- Low runner along one side of a shelf rack. It replaces a front leg, so that a vehicle's scanner can look out over it.
- Datum: front face of the rear post, a 40 mm slotted upright. Distances run forward from there.
- Above it stand three 40 mm struts, centred at 210, 360 and 510 mm.
- Below it, two levelling feet on 80 mm long plates are centred at 432 and 705 mm. The front foot may push up with 1.25 kN.
- Underside 72 mm above the floor when carried; the vehicle's navigation scanner looks out at 215 mm, and its safety scanner, which looks ahead only, at 115 mm. The deck may turn the rack by 12° either way.
- Must end within 810 mm, cap of 3 mm included.
- Strut brackets and foot plates are fixed with M6 and should allow shifting in assembly.
- 400 a year; may be knocked by trolleys.

The front foot sets the bending. It stands 705 − 530 = 175 mm ahead of the last strut's face, so 1.25 kN makes 219 N m. In 40 × 40 mm slotted profile, with 4.3 cm³, that is 51 MPa, which leaves a good margin in 6063-T6 for knocks.

At 40 mm high, its top is 112 mm above the floor when carried. That is 103 mm under the navigation scanner's plane, but only 3 mm under the safety scanner's. Carried straight, the runner is out of the safety scanner's sight: its front end lies 2° ahead of square to that scanner, whose window opens only from 9°. With the rack turned by more than about 7°, the end swings into view, and 3 mm leaves little for the beam's own thickness, so the field used with a turned rack must leave that end out. Slots above and below take the M6 nuts for brackets and foot plates, so each can slide to its place before it is tightened, and the sill needs no cross holes.

Only the rear end is tapped, M8 and 20 mm deep, for the screw that grips in the post's slot. The front end is free and takes just a cap. Sawn to 805 mm, the sill ends 808 mm out with the cap on.

The part in FreeCAD (millimetres):

```python
"""Sill. It is drawn upright: z = 0 is its rear end, on the post's front face, and +z runs forward."""

import FreeCAD as App
import Part
from FreeCAD import Vector

PROFILE = 40
SLOT_W, LIP_T, CORE_HOLE = 8.2, 2.5, 6.8
CORE_TAP_L = 20
SLOT_DEPTH = 13
SILL_L = 805
Z = Vector(0, 0, 1)


def mirrored(points):
    """A whole outline from its right half."""
    return [*points, *[(-x, y) for x, y in reversed(points)]]


def profile(length, size=PROFILE):
    """A length of slotted aluminium profile: 40 x 40 with slot 8."""
    half = size / 2
    bar = Part.makeBox(size, size, length, Vector(-half, -half, 0))
    corners = [e for e in bar.Edges if abs(e.CenterOfMass.z - length / 2) < 0.01]
    bar = bar.makeFillet(size / 16, corners)

    slot = [(SLOT_W / 2, half + 1), (SLOT_W / 2, half - LIP_T), (11, half - LIP_T), (11, 12.5), (5.5, half - SLOT_DEPTH)]
    points = [Vector(x, y, 0) for x, y in mirrored(slot)]
    groove = Part.Face(Part.makePolygon(points + points[:1])).extrude(Z * length)
    cuts = [groove.rotated(Vector(0, 0, 0), Z, angle) for angle in (0, 90, 180, 270)]

    cuts.append(Part.makeCylinder(CORE_HOLE / 2, length))
    for x in (-15.5, 15.5):
        for y in (-15.5, 15.5):
            cuts.append(Part.makeBox(5.4, 5.4, length, Vector(x - 2.7, y - 2.7, 0)))
    return bar.cut(cuts)


member = profile(SILL_L)
member = member.cut(Part.makeCylinder(8 / 2, CORE_TAP_L))

result = member
Part.show(result)
```
